This shaft carries one propeller of a toy quadcopter and takes its drive from a gear below. Heights run up from the gear's lower face.

- Gear: plastic, bore 2.04 mm, 5.8 mm long, pressed on from above. It needs a stop at height 0.
- Two bushes: 2.0 mm bore, at 6 to 8 mm and 28.4 to 30.4 mm.
- Propeller: 2.0 mm bore ending at 39.8 mm. A flat in the bore, 0.73 mm from the axis, begins as a ramp at 33.7 mm.
- A 1.2 mm screw crosses the propeller and shaft at 37.4 mm, square to that flat.
- The propeller is pushed on while the shaft is backed from below, through a 5.5 mm port.
- Thrust 0.5 N, torque 5 mN m, up to 6,500 rpm.
- Indoor air and dry weather; 400,000 a year.

At 400,000 a year a headed wire part wastes almost no steel. Stainless 304 needs no plating, which would spoil the running fit.

The head, 3.4 mm across and 0.8 mm thick, stops the gear and gives something to push against when the propeller goes on. Above it, a 2.1 mm knurl bites into the gear's bore and ends at 5.4 mm, short of the first bush. The rest is ground to 1.96 mm, for 0.04 mm of play in the bushes.

A flat 0.7 mm from the axis starts at 33.5 mm, just below the propeller's ramp. It drives the propeller and turns it until the cross holes are in line. The cross hole is 1.3 mm, so the screw passes freely and threads only into the hub. It leaves 0.33 mm of steel at each side, the shaft's thinnest place.

CAD program (FreeCAD, mm):

```python
"""Rotor shaft. The gear's lower face, height 0 in the brief, is at z = 37 here."""

import FreeCAD as App
import Part
from FreeCAD import Vector

GEAR_HUB_Z = (37, 42.8)
SHAFT_D, SHAFT_TOP, SHAFT_HEAD, CROSS_HOLE = 2, 76.8, (3.4, 0.8), 1.3  # the gear is pressed down to the head
SHAFT_Z = (GEAR_HUB_Z[0] - SHAFT_HEAD[1], SHAFT_TOP)
KNURL_D, JOURNAL_D, KNURL_Z = 2.1, 1.96, (38, 42.4)  # in the gear and the bushes
FLAT = 0.7
FLAT_Z = 70.5
CROSS_Z = 74.4

(z0, z1), head, knurl, journal = SHAFT_Z, SHAFT_HEAD[0] / 2, KNURL_D / 2, JOURNAL_D / 2
points = [(0, z0), (head - 0.2, z0), (head, z0 + 0.2), (head, GEAR_HUB_Z[0]), (knurl, GEAR_HUB_Z[0]), (knurl, KNURL_Z[1]), (journal, KNURL_Z[1]),
          (journal, z1 - 0.3), (journal - 0.2, z1), (0, z1), (0, z0)]
profile = Part.Face(Part.makePolygon([Vector(x, 0, z) for x, z in points]))
shaft = profile.revolve(Vector(0, 0, 0), Vector(0, 0, 1), 360)
shaft = shaft.cut(Part.makeBox(2 * SHAFT_D, SHAFT_D - FLAT, z1 + 1 - FLAT_Z, Vector(-SHAFT_D, -SHAFT_D, FLAT_Z)))
shaft = shaft.cut(Part.makeCylinder(CROSS_HOLE / 2, 4, Vector(0, -2, CROSS_Z), Vector(0, 1, 0)))

result = shaft.removeSplitter()
Part.show(result)
```
